Mains inlet and USB socket should sit back from the side of a laboratory instrument, so that nothing stands proud when the plugs are out. We need the sunken box that holds them.

It goes behind an opening 116 mm wide and 81 mm high in a 1.5 mm steel cover. Datum: the opening's lower left corner, seen from outside, and the cover's outer face.

- Inlet: centre 36 across, 39 up; it snaps into a cut-out of 28.5 × 57 mm, upright, in a panel of at most 1.8 mm.
- USB coupler: centre 84 across, 39 up; cut-out 15 × 20 mm, with M3 screws 14.5 mm above and below. It stands 15 mm out from its panel.

Plugging in pushes and pulls by hand. The outside is wiped with ethanol, and no gap may open into the electrics. 200 a year.

The coupler sets the depth. It stands 15 mm out, so a floor 18 mm behind the cover's face keeps it 3 mm inside.

The cover is steel, so I make the box from the same 1.5 mm sheet, which can be welded to it and coated with it. Coated on both sides at about 0.07 mm, the floor is 1.64 mm thick, still under the inlet's 1.8 mm.

One blank is laser cut with both cut-outs and the two 3.4 mm screw holes, and its four walls are bent up. The walls stand just outside the opening: 116 × 81 mm inside, 119 × 84 mm outside. Their edges meet the cover's back, where they are welded. The wall corners must be closed as well, so that wiping fluid can't run through. As drawn they are open: the side walls are only 77 mm high and stop 2 mm short of the top and bottom walls, and each corner of the floor has a notch 3.5 mm square. Before the box is made, the side walls must be lengthened to 80.8 mm, clear of their bends, and all four corners welded shut along their whole length, with the notches filled over a copper backing.

A deep-drawn box would have smoother corners, but 200 a year won't pay for its tool.

The part in build123d (millimetres):

```python
"""Recess. The opening's lower left corner lies at x = 51, z = 63; the cover's outer face is y = 0, and y runs inward."""

from build123d import *

UP = (0, 0, 1)
FRONT = (1, 0, 0)
RIGHT = (0, 1, 0)
LEFT = (0, -1, 0)
BELOW = (Align.CENTER, Align.CENTER, Align.MAX)
CLEAR = {2: 2.4, 2.5: 2.9, 3: 3.4, 4: 4.5, 5: 5.5}


def grid(xs, ys, zs):
    return [(x, y, z) for x in xs for y in ys for z in zs]


def both(size, middle=0):
    return middle - size, middle + size


SHEET = 1.5
BEND = 2 * SHEET
RECESS_X, RECESS_Z, RECESS_DEEP = (51, 167), (63, 144), 18
INLET = Location(Plane((87, RECESS_DEEP, 102), FRONT, LEFT))
COUPLER = Location(Plane((135, RECESS_DEEP, 102), FRONT, LEFT))
INLET_CUT = (28.5, 57)
COUPLER_CUT = (15, 20)
COUPLER_SCREWS = grid([0], both(14.5), [0])


def on(point, axis=UP):
    return Location(Plane(point, z_dir=axis))


def within(place, points):
    return [tuple((place * Pos(*p)).position) for p in points]


def block(xs, ys, zs, mode=Mode.ADD):
    with Locations((min(xs), min(ys), min(zs))):
        Box(abs(xs[1] - xs[0]), abs(ys[1] - ys[0]), abs(zs[1] - zs[0]), align=Align.MIN, mode=mode)


def holes(points, d, depth, face=UP):
    """Holes sunk from points on a face that looks the given way."""
    with Locations(*[on(p, face) for p in points]):
        Cylinder(d / 2, depth, align=BELOW, mode=Mode.SUBTRACT)


def beside(points, t):
    """The line that runs t to the left of points."""
    p = [Vector(*q) for q in points]
    left = [(b - a).normalized().rotate(Axis.Z, 90) for a, b in zip(p, p[1:])]
    return [tuple(q + (m + n) * (t / (1 + m.dot(n))))[:2] for q, m, n in zip(p, left[:1] + left, left + left[-1:])]


def outline(points, radii=()):
    """A polygon, with (corner, radius) rounded."""
    with BuildSketch() as shape:
        Polygon(*points, align=None)
        for corner, r in radii:
            fillet(shape.vertices().sort_by_distance((*corner, 0))[0], r)
    return shape.sketch


def slab(axis, face, span):
    """A face drawn across an axis (X: y, z; Y: x, z; Z: x, y), extruded over a span of that axis."""
    plane, way = {"X": (Plane.YZ, FRONT), "Y": (Plane.XZ, RIGHT), "Z": (Plane.XY, UP)}[axis]
    return Pos(Vector(way) * span[0]) * extrude(plane * face, amount=span[1] - span[0], dir=way, mode=Mode.PRIVATE)


def folded(axis, points, span, t=SHEET, inner=()):
    """Sheet that lies to the left of points, bent at each corner to an inner radius."""
    back, radii = beside(points, t), []
    for k, r in enumerate(inner or [t] * (len(points) - 2), 1):
        a, b, c = (Vector(*q) for q in points[k - 1:k + 2])
        outside = (b - a).cross(c - b).Z > 0
        radii += [(points[k], r + t * outside), (back[k], r + t * (not outside))]
    return slab(axis, outline([*points, *back[::-1]], radii), span)


(x0, x1), (z0, z1), t, floor = RECESS_X, RECESS_Z, SHEET, RECESS_DEEP + SHEET
with BuildPart() as recess:
    add(folded("Z", [(x1 + t, t), (x1 + t, floor), (x0 - t, floor), (x0 - t, t)], (z0 + t + 0.5, z1 - t - 0.5)))
    add(folded("X", [(t, z0 - t), (floor, z0 - t), (floor, z1 + t), (t, z1 + t)], (x0 + t + 0.5, x1 - t - 0.5)))
    for z in (z0 - t, z1):  # the top and bottom walls reach over the side walls' ends, but stay 2 clear of them
        block((x0 - t, x1 + t), (t, floor - BEND - 1), (z, z + t))
    for place, size in ((INLET, INLET_CUT), (COUPLER, COUPLER_CUT)):
        with Locations(place):
            Box(*size, 2 * t, mode=Mode.SUBTRACT)
    holes(within(COUPLER, COUPLER_SCREWS), CLEAR[3], t, LEFT)

result = recess.part
```
